When a vacuum robot stops, or its bin is carried to the rubbish, the dust must not fall back out through the inlet. The inlet is a duct that tapers from 8.5 × 44 mm to a flat, upward-facing mouth of 8.1 × 43.6 mm inside the bin, surrounded by a rim about 1.6 mm wide, and the closure must open by itself in the fan's 500 Pa draught without costing much of it. Three plastic pegs, 2.4 mm thick and 15 mm apart, stand in a row along one long side; measured from their line the mouth runs from 3.5 to 11.6 mm, and the bin's wall is 3.7 mm away on the other side. The pegs are melted into heads 4.4 mm wide. Dust and hair pass all the time; 100,000 a year.

A hinged door would need a pin and would clog with hair. A strip of silicone, held along one edge, is its own hinge and stays soft for years. It is cut from 0.3 mm sheet with a steel-rule die, holes included, which needs hardly any tooling.

The thickness follows from the draught. Only 30 Pa on the mouth gives 0.011 N, and with silicone of about 2 MPa that lifts the free edge some 7 mm. So the flap takes a small share of the 500 Pa, and falls shut when the fan stops.

It measures 15.9 × 46.4 mm and overlaps the mouth by 1.4 mm on the three free sides, enough to seal on the rim without hanging over it. Behind the pegs it ends 2.9 mm from their line, short of the wall. The 2.6 mm holes slip over the pegs, and the heads cover them. Corners are R1, so that no tear starts there.

CAD program (CadQuery, mm):

```python
"""Inlet flap, drawn upside down: the face at z = 0.3 lies on the rim. The pegs' line is at x = -22.7, and the mouth lies on its +x side."""

import cadquery as cq

PORT = (8.5, 44)
PORT_XS = (-15.15, 42.65)
FLAP_T = 0.3
FLAP_R = 1
FLAP_HOLE = 2.6
FLAP_LAP = 1.2
FLAP_PEGS = [(-22.7, y) for y in (-15, 0, 15)]

x0 = FLAP_PEGS[0][0] - FLAP_HOLE - 0.3
x1 = PORT_XS[0] + PORT[0] / 2 + FLAP_LAP
half = PORT[1] / 2 + FLAP_LAP

flap = (
    cq.Workplane("XY")
    .moveTo((x0 + x1) / 2, 0)
    .rect(x1 - x0, 2 * half)
    .extrude(FLAP_T)
    .edges("|Z")
    .fillet(FLAP_R)
    .faces(">Z")
    .workplane(origin=(0, 0, 0))
    .pushPoints(FLAP_PEGS)
    .hole(FLAP_HOLE)
)

result = flap
```
